The aluminium foot plate of a surveying instrument is pulled onto a tripod by the tripod's own screw. Its thread is worn by thousands of set-ups, so it needs a separate insert. Heights are from the tripod head.

1. Thread: 5/8"-11, entered from below.
2. The foot plate is 12 mm thick, with a 24 mm bore. It must bear on the tripod head; the insert must not.
3. A spring sheet, 0.8 mm thick with a 24.2 mm hole, lies on the plate. The insert also clamps its middle.
4. Three M3 × 10 screws come up through the plate on a 19 mm radius, their heads seated at 5.8 mm.
5. The tripod screw is tightened to 5 N m, which pulls with about 1.6 kN.
6. Free room above the plate: 40 mm radius, up to 20 mm high.
7. Wet, gritty use; 500 a year.

The pull is downward, so the flange goes on top of the plate. The tripod screw then draws it onto spring and plate, and the three M3 screws only keep it in place.

The boss is 23.9 mm across and ends 1 mm above the tripod head, so the plate takes the clamping. The flange, 62 mm across and 3 mm thick, holds the spring sheet flat round its middle. Where it meets the boss, 1.6 kN shears 2π × 11.95 × 3 = 225 mm², which is 7 MPa. Its top lies at 15.8 mm, exactly where the M3 screws end, so none stands proud.

The thread is 14.8 mm long, nearly one diameter. Stainless 303 resists rust and wears better than the plate's aluminium. All main faces are round, so it is turned, then drilled and tapped. A 2 mm chamfer breaks the flange's upper edge.

The part in CadQuery (millimetres):

```python
"""Tripod insert."""

import cadquery as cq

FOOT_T = 12
SPRING_T = 0.8
TRIPOD_THREAD = 15.875
INSERT_Z = FOOT_T + SPRING_T
INSERT = [
    (TRIPOD_THREAD / 2, 1),
    (11.95 - 0.5, 1),
    (11.95, 1 + 0.5),
    (11.95, INSERT_Z),
    (31, INSERT_Z),
    (31, INSERT_Z + 3 - 2),
    (31 - 2, INSERT_Z + 3),
    (TRIPOD_THREAD / 2, INSERT_Z + 3),
]

result = (
    cq.Workplane("XZ")
    .polyline(INSERT)
    .close()
    .revolve(360, (0, 0, 0), (0, 1, 0))
    .faces(">Z")
    .workplane(origin=(0, 0, 0))
    .polarArray(19, 0, 360, 3)
    .hole(3)
)
```
